Cover for a caliper's reading unit, 50,000 a year. Datum: x from the moving jaw's face, y from the beam's centreline, z from the circuit board's underside.

1. It stands at z -0.15 on steel rails outside y -8 and 9; the beam slides between them.
2. M1.6 screws from below reach z 4.35 at (9, ±11.3), (46, 11.3), (55.5, -13.2).
3. Two more, at (26, ±11.3), clamp the 0.8 mm board; heads 3.2 across, below z 0.
4. A display frame, 46.8 x 18.4, fills x 2.4 to 49.2 up to z 7.8. Its rim, 45.7 x 16.7 about x 26, shows on top, with a pane up to z 9.3.
5. A 16 mm coin cell enters from the right at x 53, under a sliding lid 18.5 wide. The lid's two arms, 21.5 across, catch at x 52.4 with 0.6 mm barbs.
6. Keys: half-round, radius 2.5, on top at (47.2, -10.3); two of 6 x 1.8 in the near side at x 19.5 and 32.5, z 2.3.
7. A thumb pushes it along x. Oily hands.
8. A felt wiper, 12.6 wide, is glued under the left wall at z 0.9 and rubs on the beam's scale.
9. A thumb roller stands to the right, from x 65.2 on and up to z 3.05; the lid slides out over it.

Six small threads and a thumb's push suit metal, and this shape at this volume suits die casting: zinc, tapped, then chrome plated against sweat. Side walls are 1.4 mm, thinning to 1.0 mm under the round shoulders, with 1.5° of draft outside and 2° inside.

The top is at z = 9.5, 0.2 mm above the pane, which shields it from scratches. The opening for the frame's rim is 46 x 17 mm, 0.15 mm larger all round. A 1.2 mm bar parts it from the lid's opening.

The foot stands on the rails only and is cut away between them, so it never touches the beam. Bosses take the screws, with threads up to z = 5.15. Under the board's bosses the rim is hollowed, so those screw heads bear on the board alone.

The near side sweeps down to a thumb rest with six grooves, 1.8 mm apart. The edge that the program sets them out on is 10.9 mm long: six end at 9.4 mm, where eight would need 13.0 mm and overrun it by 2.1 mm. Shallow dishes, 0.5 mm deep, let a fingertip reach the side keys.

CAD program (CadQuery, mm):

```python
"""Housing."""

import cadquery as cq
from math import cos, radians, sin, sqrt, tan

BEAM_W = 16
RECESS_W = 13
INDEX = 0.5  # the zero tick lies under the housing's left wall when the jaws are shut
SLIDER_L = 59
GIB_GAP = 1
LOBE_Y = -18
FRONT_DISC = 3.2
SMALL_D = 1.6
SMALL_CORE = 1.25
CASE_SCREWS = [(9, 11.3), (9, -11.3), (46, 11.3), (55.5, -13.2)]
BOARD_SCREWS = [(26, 11.3), (26, -11.3)]
POCKET_W = 3.6
STAND = 0.15  # the housing stands on the slider's rails; the board lies on their seats, this far above them and clear of the beam
CASE_W, CASE_H, END_X, END_R, CASE_EDGE_R = 28, 9.5, 62.5, 50, 1.1
BEZEL_W, BEZEL_H, SHOULDER_R = 20, 0.4, 5
THUMB_X, THUMB_Y, THUMB_H = (38, 48), -20.5, 4.2
RIB_PITCH, RIB_D, RIBS = 1.8, 1, 6  # as many as the thumb rest's edge has room for
WALL, CEILING, OUT_DRAFT, IN_DRAFT, MOULD_DRAFT = 1.4, 7.8, 1.5, 2, 0.75
WINDOW_X = (3, 49)
WINDOW_W = 17
BAR = 1.2
DISPLAY_X, WINDOW_L = sum(WINDOW_X) / 2, WINDOW_X[1] - WINDOW_X[0]
LID_X, LID_W = WINDOW_X[1] + BAR, 18.8
BAY_W = 21.8
CHEEK_X = 52.4
BARB = 0.6
NAIL_NOTCH = (1, 7, 0.6)  # at the seam, for a nail behind the lid's nose
PLAY = 0.15
BOSS_D, BOSS_L, TAP_DEPTH, DRILL_DEPTH = 3.6, 4.8, 5.3, 6
ZERO_KEY_AT = (47.2, -10.3)
ZERO_KEY_R = 2.5
SLEEVE_Z = 3.6
SIDE_KEYS_X = (19.5, 32.5)
SIDE_KEY_L = 6
SIDE_KEY_W = 1.8
SIDE_KEY_Z = 2.3
DISH, DISH_D = 1, 0.5  # a shallow dish round each lets a fingertip press it
KEY_SEAT_Y = WALL - CASE_W / 2 + (SIDE_KEY_Z + SIDE_KEY_W / 2) * tan(radians(IN_DRAFT))
BOARD_T = 0.8
FOOT_X = SLIDER_L + 0.3  # the housing's two feet, which close its right end over the beam's lands
CARRIER_Z = BOARD_T + 0.1  # the underside of the display frame, clear of a thick board
SILL_H = FRONT_DISC + 0.2  # the lid passes over the roller
CELL_X = 53
WIPER_SEAT = CARRIER_Z


def case_plan(inset=0):
    side, thumb = CASE_W / 2 - inset, THUMB_Y + inset
    root, nose = (THUMB_X[0] + inset / 4, -side), (THUMB_X[1] + inset / 4, thumb)
    corner_r = 0.8 if inset else 1.5
    return (
        cq.Sketch()
        .polygon([(INDEX + inset, side), (INDEX + inset, -side), root, nose,
                  (END_X + 1, thumb), (END_X + 1, side), (INDEX + inset, side)])
        .vertices(cq.selectors.NearestToPointSelector((*root, 0)))
        .fillet(12 + inset)
        .reset()
        .vertices(cq.selectors.NearestToPointSelector((*nose, 0)))
        .fillet(9 - inset)
        .reset()
        # the disc whose rim is the bulged right end of the reading unit
        .push([cq.Location(cq.Vector(END_X - END_R, 0, 0), cq.Vector(0, 0, 1), 180)])
        .circle(END_R - inset, mode="i")
        .reset()
        .vertices("<X")
        .fillet(corner_r)
        .reset()
        .vertices(cq.selectors.BoxSelector((CELL_X, -CASE_W, -1), (END_X, CASE_W, 1)))
        .fillet(corner_r)
        .reset()
    )


def case_body():
    """The housing's outer form: a flat top, round shoulders, and a hollow sweep down to the thumb rest."""
    top, flat = CASE_H - BEZEL_H, BEZEL_W / 2

    def shoulder(angle):
        """How far out and how high the shoulder is after turning by angle."""
        return flat + SHOULDER_R * sin(radians(angle)), top - SHOULDER_R * (1 - cos(radians(angle)))

    far, near = shoulder(60), shoulder(45)
    section = (
        cq.Workplane("YZ")
        .moveTo(*far)
        .threePointArc(shoulder(30), (flat, top))
        .lineTo(-flat, top)
        .tangentArcPoint((-near[0], near[1]), relative=False)
        .tangentArcPoint((THUMB_Y - 1, THUMB_H), relative=False)
        .lineTo(THUMB_Y - 1, 0)
        .lineTo(far[0], 0)
        .close()
        .extrude(END_X + 1)
    )
    body = cq.Workplane("XY").placeSketch(case_plan()).extrude(CASE_H, taper=OUT_DRAFT).intersect(section)
    body = (
        body.faces()
        .filter(lambda f: abs(f.normalAt().z) < 0.1)
        .edges()
        .filter(lambda e: e.BoundingBox().zmin > 1)
        .fillet(CASE_EDGE_R)
    )
    bezel = (
        cq.Workplane("XY", origin=(WINDOW_X[0] - 1, 0, CEILING))
        .box(LID_X + 2 - WINDOW_X[0], BEZEL_W, CASE_H - CEILING, centered=(False, True, False))
        .edges("|Z")
        .fillet(1.6)
    )
    return body.union(bezel).faces(">Z").edges().chamfer(0.3)


def half_round(z, radius, back=0):
    """The zero key's section at height z, flat toward the display, grown by back on that side."""
    corner_r = 0.4
    x, y = sqrt((radius - corner_r) ** 2 - (back - corner_r) ** 2), back - corner_r
    k = radius / (radius - corner_r)
    return (
        cq.Workplane("XY", origin=(*ZERO_KEY_AT, z))
        .moveTo(x, back)
        .lineTo(-x, back)
        .tangentArcPoint((-k * x, k * y), relative=False)
        .threePointArc((0, -radius), (k * x, k * y))
        .tangentArcPoint((x, back), relative=False)
        .close()
    )


def bay(length, floor=0):
    """The way in for the lid, between the cheeks."""
    top = BAY_W / 2
    bottom = top + (CEILING - floor) * tan(radians(IN_DRAFT))
    return (
        cq.Workplane("YZ", origin=(CHEEK_X + 2, 0, 0))
        .polyline([(-bottom, floor), (bottom, floor), (top, CEILING), (-top, CEILING)])
        .close()
        .extrude(length)
    )


def case_room():
    """The hollow in the housing, open below and toward the lid."""
    cheek, floor_y = BAY_W / 2, LOBE_Y + 0.8
    section = (
        cq.Workplane("YZ")
        .polyline([(13, 0), (13, 6.5), (11.4, CEILING), (-11.4, CEILING), (floor_y + 0.2, 3.4), (floor_y, 0)])
        .close()
        .extrude(END_X)
    )
    room = cq.Workplane("XY").placeSketch(case_plan(WALL)).extrude(CEILING, taper=IN_DRAFT).intersect(section)

    bosses = cq.Workplane("XY").pushPoints(CASE_SCREWS[:3]).circle(BOSS_D / 2).extrude(CEILING, taper=-IN_DRAFT)
    room = room.cut(bosses)

    # the cheeks that the lid's barbs catch behind
    cheeks = (
        cq.Workplane(cq.Plane(origin=(0, 0, CEILING), xDir=(1, 0, 0), normal=(0, 0, -1)))
        .polyline([(CHEEK_X + BARB - PLAY, cheek), (END_X, cheek), (END_X, cheek + 4.3), (CHEEK_X - 0.25, cheek + 4.3),
                   (CHEEK_X - 0.25, cheek + BARB - PLAY + 0.25)])
        .close()
        .extrude(CEILING, taper=IN_DRAFT)
        .mirror("XZ", union=True)
    )
    room = room.cut(cheeks)

    # the bosses that the board is screwed to, long enough to bear on its lands
    board_bosses = (
        cq.Workplane("XY", origin=(0, 0, BOARD_T))
        .pushPoints(BOARD_SCREWS)
        .slot2D(BOSS_L, BOSS_D)
        .extrude(CEILING - BOARD_T, taper=-IN_DRAFT)
    )
    room = room.cut(board_bosses)

    # the rim is hollowed under them, so that the screws' heads bear on the board alone
    pockets = cq.Workplane("XY").pushPoints(BOARD_SCREWS).circle(POCKET_W / 2).extrude(BOARD_T, taper=IN_DRAFT)
    room = room.union(pockets)

    sleeve = half_round(SLEEVE_Z, ZERO_KEY_R + 1.1, 0.9).extrude(CEILING - SLEEVE_Z, taper=-IN_DRAFT)
    room = room.cut(sleeve).union(bay(10))

    # the feet
    feet = (
        cq.Sketch()
        .push([(FOOT_X + 4, side * (RECESS_W / 2 + 4)) for side in (1, -1)])
        .rect(8, 8)
        .reset()
        .vertices()
        .fillet(0.3)
        .reset()
    )
    room = room.cut(cq.Workplane("XY").placeSketch(feet).extrude(CEILING, taper=-IN_DRAFT))

    wiper = cq.Workplane("XY", origin=(INDEX, 0, 0)).box(2 * WALL + 1, RECESS_W, WIPER_SEAT, centered=(True, True, False))
    return room.union(wiper)


def side_key_holes(length=2 * WALL):
    keys = [(x, SIDE_KEY_Z) for x in SIDE_KEYS_X]
    holes = (
        cq.Workplane("XZ", origin=(0, KEY_SEAT_Y + 0.2, 0))
        .pushPoints(keys)
        .slot2D(SIDE_KEY_L + 2 * PLAY, SIDE_KEY_W + 2 * PLAY)
        .extrude(length)
    )
    dishes = (
        cq.Workplane("XZ", origin=(0, DISH_D - CASE_W / 2, 0))
        .pushPoints(keys)
        .slot2D(SIDE_KEY_L + 2 * DISH, SIDE_KEY_W + 2 * DISH)
        .extrude(length)
    )
    return holes.union(dishes)


housing = case_body().cut(case_room()).cut(bay(10, SILL_H))

# it stands on the rails, and bridges the whole channel, clear of the root of the fixed inside jaw
soles = [cq.Solid.extrudeLinear(face, cq.Vector(0, 0, -STAND)) for face in housing.faces("<Z").vals()]
channel = cq.Workplane("XY", origin=(0, GIB_GAP / 2, 0)).box(3 * END_X, BEAM_W + GIB_GAP + 2 * PLAY, 1)
housing = housing.union(cq.Workplane(obj=cq.Compound.makeCompound(soles)).cut(channel))

window = (
    cq.Workplane("XY", origin=(DISPLAY_X, 0, CEILING))
    .box(WINDOW_L, WINDOW_W, CASE_H, centered=(True, True, False))
    .edges("|Z")
    .fillet(1)
)
lid = cq.Workplane("XY", origin=(LID_X, 0, CEILING)).box(LID_W, LID_W, CASE_H, centered=(False, True, False))
notch = cq.Workplane("XY", origin=(LID_X, 0, CASE_H - NAIL_NOTCH[2])).box(*NAIL_NOTCH, centered=(True, True, False))
housing = housing.cut(window).cut(lid).cut(notch)

housing = housing.cut(half_round(SLEEVE_Z, ZERO_KEY_R + PLAY, PLAY).extrude(CASE_H, taper=-MOULD_DRAFT))
housing = housing.cut(side_key_holes())

rim = cq.Wire.assembleEdges(
    [e for plan in case_plan() for e in plan.Edges() if e.Center().y < -CASE_W / 2 - 2 and e.Center().x < CELL_X]
)
start = 0 if rim.startPoint().x > rim.endPoint().x else 1
for k in range(RIBS):
    foot = rim.positionAt(abs(start - (0.4 + k * RIB_PITCH) / rim.Length())) - cq.Vector(0, 0.1, STAND)
    rib = cq.Solid.makeCone(RIB_D / 2, RIB_D / 2 + 0.4, CASE_H, foot)
    housing = housing.cut(cq.Workplane(obj=rib))

for diameter, depth in ((SMALL_D, TAP_DEPTH), (SMALL_CORE, DRILL_DEPTH)):
    holes = (
        cq.Workplane("XY", origin=(0, 0, -STAND))
        .pushPoints(CASE_SCREWS + BOARD_SCREWS)
        .circle(diameter / 2)
        .extrude(depth)
    )
    housing = housing.cut(holes)

result = housing
```
